An operator wants to lock a swinging jib by hand while a load is set down. The jib turns a steel drum inside a fixed steel knuckle; this part grips the drum. Datum: the drum's axis and mid-height.

- Drum: 49.94 mm diameter, 30 long.
- A front plate from 46 to 56 mm forward has a window 18.5 mm wide and 20.5 high, centred 33 mm to one side. It is the only thing that can hold this part against turning.
- The knuckle's side walls are 48 mm from the axis.
- Hand lever: 63 mm long, on an M8 stud of 63, worked from in front of the plate.
- Hold at least 80 N·m; run free when released, without grease.
- 60 a year.

A split ring grips all round, so a small screw force gives a lot of friction. With 100 N on the lever, the M8 stud pulls about 4 kN. At a friction of 0.15, torque is 2π × 0.15 × 4,000 N × 0.025 m = about 94 N·m, to be tested.

The ring is 62 mm outside, bored 50 and 20 high. Its 18 mm lug runs forward through the window, ends 1 mm proud of the plate, and takes the turning force there. A 3 mm slit crosses the lug. In front of it the stud has a 9 mm clearance hole; behind it is M8 thread, so the lever bears on the nose and draws the slit shut.

Brass runs dry on steel without seizing, and it machines easily. The part is milled from flat bar and slit last, so that the bore stays round while it is cut.

The model, in build123d:

```python
"""Brake collar. The drum's axis is z, and x points forward; z = 0 is the collar's underside, 10 mm below the drum's mid-height."""

import math
from build123d import *

KNUCKLE_T = 10
KNUCKLE_FRONT = 141
JIB_X = 85
BLOCK_FRONT = KNUCKLE_FRONT - KNUCKLE_T - JIB_X
BRAKE_Y = 33
BRAKE_STAND = 1
BRAKE_D, BRAKE_H, BRAKE_LUG, BRAKE_SLIT = 62, 20, (-16, 18), (8, 3)  # a slit collar; its lug and its slit: place and width
BRAKE_NOSE = BLOCK_FRONT + KNUCKLE_T + BRAKE_STAND
SPACER_D = 50
LOW = (Align.CENTER, Align.CENTER, Align.MIN)
CUT = Mode.SUBTRACT


def block(long, wide, z0, z1, mode=Mode.ADD):
    with Locations((0, 0, min(z0, z1))):
        Box(long, wide, abs(z1 - z0), align=LOW, mode=mode)


def rim(part, d, z):
    """The circular edge of that diameter at that height."""
    return [e for e in part.edges().filter_by(GeomType.CIRCLE) if abs(2 * e.radius - d) < 1e-3 and abs(e.arc_center.Z - z) < 1e-3]


def hole(at, along, d, deep):
    with Locations(Plane(origin=at, z_dir=along)):
        Cylinder(d / 2, deep, align=LOW, mode=CUT)


def oblong(x0, x1, y0, y1):
    return [(x0, y0), (x1, y0), (x1, y1), (x0, y1)]


def brake_outline():
    back, wide = BRAKE_LUG
    with BuildSketch(mode=Mode.PRIVATE) as plan:
        Circle(BRAKE_D / 2)
        Polygon(*oblong(back, BRAKE_NOSE, BRAKE_Y - wide / 2, BRAKE_Y + wide / 2), align=None)
        fillet([v for v in plan.vertices() if v.Y > 1 and math.hypot(v.X, v.Y) < BRAKE_D / 2 + 0.1], 11)
    return plan.sketch


(slit, wide), screw = BRAKE_SLIT, (BRAKE_NOSE, BRAKE_Y, BRAKE_H / 2)
with BuildPart() as collar:  # floats on the drum; the lever bears on its nose and draws the slit shut
    extrude(brake_outline(), amount=BRAKE_H)
    Hole(SPACER_D / 2)
    chamfer(rim(collar, SPACER_D, BRAKE_H), 0.5)
    hole(screw, (-1, 0, 0), 9, BRAKE_NOSE - slit)
    hole(screw, (-1, 0, 0), 8, BRAKE_NOSE - BRAKE_LUG[0])
    with Locations((slit + wide / 2, BRAKE_Y)):
        block(wide, BRAKE_Y, 0, BRAKE_H, CUT)

result = collar.part
```
